A motor tensions the breaker's closing springs through a pinion and this gear, which turns the camshaft by way of a ratchet. During closing the camshaft races ahead while the gear stands still, so it must run loose. We need 600 a year.

The pinion has 20 teeth of module 2 and 20° pressure angle, and its axis is 120 mm from the camshaft's. It turns at 20 rpm.

Along the camshaft, from the stop finger's hub:
- pinion teeth from 0 to 20 mm
- a bronze bush of 41 mm outside diameter from 0 to 25 mm
- at 25 mm a ball bearing; its inner ring is 43.6 mm across, and nothing may touch the bearing beyond 44.2 mm

A ratchet wheel lies against the face at 0, held by four 8 mm pins on a 56 mm square. A 14 mm shaft passes 111 mm from the camshaft's axis. Charging needs 132 Nm, and the drive can reach 220 Nm. Teeth and bush are greased.

Centre distance and pinion leave one answer: 100 teeth, 200 mm pitch diameter, ratio 5. Over the tips it measures 204 mm, which passes the neighbouring shaft with 2 mm to spare.

At 220 Nm the teeth carry 2,200 N. Over a 20 mm width that bends them with 2,200 / (20 x 2 x 0.45) = 122 MPa. At 4 rpm plain C45 takes this without hardening, so the gear is turned from a sawn slice and hobbed. The boss is only 56 mm across, well below the tooth roots, and lets the hob run out.

The boss lengthens the bore to 24.7 mm, which steadies the gear on its bush and leaves 0.3 mm of float. Its last millimetre narrows to 44 mm, so it can rub on the bearing's inner ring but not on the outer one.

Four reamed holes take the ratchet wheel's pins. Eight windows of 28 mm remove about 0.8 kg and leave a 9.5 mm rim under the teeth.

The part in CadQuery (millimetres):

```python
"""Charging gear."""

import math
import cadquery as cq


def polar(centre, radius, angle):
    return (centre[0] + radius * math.cos(math.radians(angle)), centre[1] + radius * math.sin(math.radians(angle)))


def corners_of(u, v, centre=(0, 0)):
    return [(centre[0] + i * u / 2, centre[1] + j * v / 2) for i in (-1, 1) for j in (-1, 1)]


ZERO = (0, 0)
RUNNING = 0.05
COLLAR_D = 42
PLATE, PLATE_Y = 6, 80
PLATE_OUT = PLATE_Y + PLATE
BIG_BEARING = dict(bore=35, ring=43.6, outer=62, wide=14, seat=74)  # 6007
BIG_Y = PLATE_OUT - BIG_BEARING["wide"]
MODULE = 2
GEAR_TEETH = 100
GEAR_Y = 47
GEAR_WIDE = 20
BACKLASH = 0.15
GEAR_BUSH, GEAR_FLOAT, GEAR_WINDOW, GEAR_WINDOWS = 41, 0.3, 28, [polar(ZERO, 74, angle) for angle in range(0, 360, 45)]
RATCHET_PINS = corners_of(56, 56)
FINGER_HUB = 56


def tooth_gaps(teeth, wide, module=MODULE, backlash=BACKLASH):
    """The gaps between involute teeth of 20 degrees; the first tooth stands on +x."""
    pitch_r = module * teeth / 2
    base, mouth, root = pitch_r * math.cos(math.radians(20)), pitch_r + 1.25 * module, pitch_r - 1.25 * module

    def involute(r):
        pressure = math.acos(base / r)
        return math.degrees(math.tan(pressure) - pressure)

    def flank(k, r, way):
        half = 90 / teeth - math.degrees(backlash / 2 / pitch_r) + involute(pitch_r) - involute(r)
        return polar(ZERO, r, k * 360 / teeth + way * half)

    gap = (
        cq.Workplane("XY")
        .moveTo(*flank(0, root, 1))
        .threePointArc(flank(0, pitch_r, 1), flank(0, mouth, 1))
        .lineTo(*flank(1, mouth, -1))
        .threePointArc(flank(1, pitch_r, -1), flank(1, root, -1))
        .close()
        .extrude(wide)
        .val()
    )
    return cq.Workplane("XY").polarArray(0, 0, 360, teeth).eachpoint(lambda loc: gap.moved(loc))


hub = BIG_Y - GEAR_Y - GEAR_FLOAT

blank = (
    cq.Workplane("XY")
    .circle(MODULE * (GEAR_TEETH + 2) / 2)
    .extrude(GEAR_WIDE)
    .union(cq.Workplane("XY").circle(FINGER_HUB / 2).extrude(hub - 1))
    .union(cq.Workplane("XY").circle((COLLAR_D + 2) / 2).extrude(hub))
    .faces(">Z")
    .workplane(origin=(0, 0, hub))
    .hole(GEAR_BUSH + RUNNING)
    .edges(cq.selectors.RadiusNthSelector(0))
    .chamfer(0.3)
)

result = (
    blank.cut(tooth_gaps(GEAR_TEETH, GEAR_WIDE))
    .faces(">Z")
    .workplane(origin=(0, 0, hub))
    .pushPoints(GEAR_WINDOWS)
    .hole(GEAR_WINDOW)
    .pushPoints(RATCHET_PINS)
    .hole(8)
)
```
